If a positioning table loses power at full speed, its carriage coasts into this part with 10.7 J. Two are fitted to each table, one at each end, so 800 a year.

It sits round a turning 16 mm screw, in a bore of 28 mm that is 2.5 mm deep. Behind a 1 mm lip the bore opens to 29.6 mm. It must go in by hand and stay there.

Measure from the floor of that bore. At the end of normal travel the striking face is 21.5 mm away. It may run 6 mm further in a controlled stop without contact, and metal meets metal 15 mm beyond the end of normal travel. At one end the struck face has a 22 mm wiper in its centre; at the other the seating face has a 22 mm bearing. Neither may be pressed. At the bearing's end the part works inside a 35 mm recess; at the wiper's end two 7 mm screw heads stand 4 mm out of the struck face, 16 mm from the screw's axis at their nearest. Keep the force under 5 kN. Light grease is present.

The energy has to go into a short, soft ring that recovers. I injection mould it in TPU of 95 Shore A, which stands grease and abuse.

It is 14.5 mm long, so the carriage meets it 7 mm beyond its travel and can crush it by 8 mm. With an estimated stiffness of 560 to 900 N/mm, 10.7 J = ½kx² gives 6.2 to 4.9 mm, and 3.5 to 4.4 kN. The stiffness is to be tested.

The outside is 28 mm and the bore 18 mm, 1 mm clear of the screw all round. Both ends of the bore flare to 22 mm, so at first touch only the outer ring bears, and the wiper and bearing are free. That is not yet shown for the crushed ring. It loses over a third of its length, which can fold the flares, 1.4 and 2 mm deep, onto both; and in its seat, where it can't swell outward, a loss of 13% closes the bore on the screw. So the stiffness must be tested in a real seat, round a screw, with the wiper and bearing in place. If either is pressed, or the screw cuts the bore, the bore must be reshaped before the mould is made. The recess leaves 3.5 mm for the ring to swell. At the wiper's end the screw heads leave only 2 mm. TPU keeps its volume, so a crush of 4.9 to 6.2 mm swells the ring by about 2 to 3 mm, and it can press on the heads; the same test must show that they don't cut it.

A 29.2 mm bead at the foot, with a sloped lead-in, snaps behind the lip, so no screw or glue is needed. The mould parts at the bead's shoulder, and the body has 1.5° of draft.

The part in CadQuery (millimetres):

```python
"""Bumper. z = 0 is its foot, whose bead has a lead-in."""

import math
import cadquery as cq

DRAFT = 1.5  # degrees, on moulded pieces
BUMPER_D = 28
BUMPER_BORE = 18
BUMPER_L = 14.5
BUMPER_FLARE = 2  # of its bore at both ends, clear of the far bearing and the nut's wiper
BUMPER_BEAD = (29.2, 1.4)


def turned(corners):
    """Revolves a half section of (radius, z) about z."""
    return cq.Workplane("XZ").polyline(corners).close().revolve(360, (0, 0, 0), (0, 1, 0))


bore, r, bead, high = BUMPER_BORE / 2, BUMPER_D / 2, BUMPER_BEAD[0] / 2, BUMPER_BEAD[1]
mouth, lean = bore + BUMPER_FLARE, (BUMPER_L - high) * math.tan(math.radians(DRAFT))
bumper = turned([
    (mouth, 0),
    (r, 0),
    (bead, bead - r),
    (bead, high),
    (r, high),
    (r - lean, BUMPER_L),
    (mouth, BUMPER_L),
    (bore + lean, BUMPER_L - BUMPER_FLARE),
    (bore, high),
])

result = bumper
```
